- One of two folding blades of a 22 x 11 inch drone propeller that turns clockwise, seen from above.
- Datum: the blade's pivot, 32 mm from the motor shaft; x toward the tip.
- Lift: 54 N a blade at 6,150 rpm.
- Root turns on a metal eye fixed in it: 15 mm outside, 9 mm high, with a groove 2 mm wide and 0.5 mm deep round its middle.
- Washers of 24 mm lie above and below, 9.3 mm apart.
- The hub's post, 24 mm wide, has its face at x = -15.3 and must stop the blade at 100 degrees each way.
- The motor guard's rim lies 21.5 mm below the root's middle plane.
- Rain, crop spray, sun. 1,200 a year.

Twisted blades are slow to machine, and 1,200 a year pay for a mould. I use PA6-GF30, moulded round the eye, whose groove keeps it from slipping out.

At full speed the blade pulls an estimated 2 kN. The root is 26 mm wide and 4.5 mm thick, with bosses that bring it to 9 mm round the eye. Beside the eye 90 mm² remains, so the stress is 22 MPa. The root's straight sides, 13 mm from the pivot, meet the post's corners at 100 degrees.

The tip is at x = 247, which makes 558 mm across. Pitch falls from 21.5 degrees at x = 80 to 9 at the tip, close to an 11 inch advance over most of the span. The chord is widest, 52 mm, at x = 100, where the blade measures 49 mm in plan.

Each section is a flat-bottomed aerofoil, sheared to its pitch instead of turned, so the blade leaves a two-part mould. The lowest edge stays 8 mm above the guard.

The part in CadQuery (millimetres):

```python
"""Blade CW."""

import math
import cadquery as cq

ROOT_R = 13
SHANK_T = 4.5
ROOT_L = 20
ROOT_T, ROOT_BOSS_R, ROOT_DRAFT, ROOT_FILLET = 9, 12, 3, 0.8
ROOT_EYE_D = 15
EYE_GROOVE = (2, 0.5)
BLADE_ROWS = [(ROOT_L, ROOT_R, -ROOT_R, 0, SHANK_T, SHANK_T, 0), (40, 13, -15, 11, 4.5, 3, 0), (60, 14, -24, 20, 4.4, 1.3, 0),
              (80, 16, -32, 21.5, 4.3, 0.9, 0), (100, 17, -32, 19, 4.1, 0.9, 0), (120, 17, -29, 16.5, 3.9, 0.9, 0.5),
              (140, 16, -27, 14.5, 3.6, 0.9, 1), (160, 15, -25, 13, 3.3, 0.9, 1.5), (180, 14, -22, 12, 3, 0.9, 2),
              (200, 12, -19, 11, 2.6, 0.9, 2.4), (216, 9, -16, 10.2, 2.2, 0.9, 2.7), (232, 5, -13, 9.5, 1.8, 0.9, 3),
              (247, -3, -10, 9, 1.2, 0.9, 3.3)]
AEROFOIL = [(0, 0), (0.1, 0.62), (0.3, 1), (0.5, 0.92), (0.75, 0.55), (1, 0)]   # share of chord, share of thickness


def tan(degrees):
    return math.tan(math.radians(degrees))


def blade_section(x, lead, trail, pitch, thick, land, rise):
    """A flat-bottomed aerofoil, sheared to its pitch so that it leaves the mould."""
    def point(share, up):
        y = lead + (trail - lead) * share
        return y, rise + y * tan(pitch) + up

    back = [point(s, land / 2 + (thick - land) * t) for s, t in AEROFOIL]
    return (
        cq.Workplane("YZ", origin=(x, 0, 0))
        .spline(back, parameters=[s for s, _ in AEROFOIL])
        .lineTo(*point(1, -land / 2))
        .lineTo(*point(0, -land / 2))
        .close()
        .val()
    )


EYE_OUTSIDE = [(s * z, r) for s in (-1, 1) for z, r in ((ROOT_T / 2, ROOT_EYE_D / 2), (EYE_GROOVE[0] / 2, ROOT_EYE_D / 2),
                                                        (EYE_GROOVE[0] / 2, ROOT_EYE_D / 2 - EYE_GROOVE[1]))[::-s]]


def eye_room():
    """What the eye takes up in the blade's root."""
    return (
        cq.Workplane("XZ")
        .polyline([(0, -ROOT_T / 2), *((r, z) for z, r in EYE_OUTSIDE), (0, ROOT_T / 2)])
        .close()
        .revolve(360, (0, 0, 0), (0, 1, 0))
    )


def root_plan():
    return (
        cq.Workplane("XY")
        .moveTo(0, ROOT_R)
        .lineTo(ROOT_L, ROOT_R)
        .lineTo(ROOT_L, -ROOT_R)
        .lineTo(0, -ROOT_R)
        .threePointArc((-ROOT_R, 0), (0, ROOT_R))
        .close()
    )


def make_blade_ccw():
    boss_h = (ROOT_T - SHANK_T) / 2
    boss = cq.Solid.makeCone(ROOT_BOSS_R, ROOT_BOSS_R - boss_h * tan(ROOT_DRAFT), boss_h, pnt=cq.Vector(0, 0, SHANK_T / 2))
    root = (
        root_plan()
        .extrude(SHANK_T / 2)
        .union(cq.Workplane(obj=boss))
        .edges("%CIRCLE")
        .filter(lambda e: abs(e.radius() - ROOT_BOSS_R) < 0.01)
        .fillet(ROOT_FILLET)
        .mirror("XY", union=True)
    )
    blade = cq.Solid.makeLoft([blade_section(*row) for row in BLADE_ROWS])
    return cq.Workplane(obj=blade).union(root).cut(eye_room())


result = make_blade_ccw().mirror("XZ")
```
